A cabinet door on the printer's head is held shut by two M6 screws, and each needs something solid to bite into. Design that piece; 12 a year.

The cabinet wall is 2 mm steel sheet. The screw runs parallel to it, 8 mm from its inner face, and enters from the cabinet's mouth. It reaches 8 mm past the mouth. A 12 mm wide distance ring on the screw rests on your part's end, flush with the mouth, so that the door's seal is squeezed by a fixed amount. Inside, there is free room 60 mm deep. The door is opened often, outdoors, by people with dirty gloves, so the thread must stand some abuse.

The sheet is too thin to tap, so a block of S235 square bar is welded to the wall's inner face. A 16 mm bar puts its centre exactly 8 mm from the wall, where the screw runs. It also gives the 12 mm distance ring a full seat and leaves 5 mm of metal round the M6 thread.

At 40 mm long it has two long edges to weld along the wall. The thread is 14 mm deep for a screw that enters 8 mm, and the hole is blind, so no water gets into the cabinet through it.

It is sawn to length, then tapped after welding so that heat and spatter cannot spoil the thread. The thread is masked when the cabinet is powder coated.

The model, in build123d:

```python
"""Door post."""

from build123d import *

PITCH = {3: 0.5, 4: 0.7, 5: 0.8, 6: 1, 8: 1.25, 10: 1.5, 12: 1.75, 16: 2, 20: 2.5}
THREAD_L = {4: 10, 6: 14, 8: 20, 10: 20, 12: 24}
DOOR_POST, DOOR_POST_L = 16, 40
HANGING = (Align.CENTER, Align.CENTER, Align.MAX)


def drilled_depth(d, thread):
    return round(thread + 3 * PITCH[d] + 0.3 * d, 1)


def blind_thread(d):
    """The room of a blind tapped hole that enters toward -z: the thread, and the core drill's run beyond it."""
    core, depth = (d - PITCH[d]) / 2, drilled_depth(d, THREAD_L[d])
    with BuildPart(mode=Mode.PRIVATE) as room:
        with BuildSketch(Plane.XZ):
            Polygon((0, 0), (0, -depth), (core, 0.6 * core - depth), (core, -THREAD_L[d]), (d / 2, -THREAD_L[d]), (d / 2, 0), align=None)
        revolve(axis=Axis.Z)
    return room.part


with BuildPart() as post:
    Box(DOOR_POST, DOOR_POST, DOOR_POST_L, align=HANGING)
    add(blind_thread(6), mode=Mode.SUBTRACT)

result = post.part
```
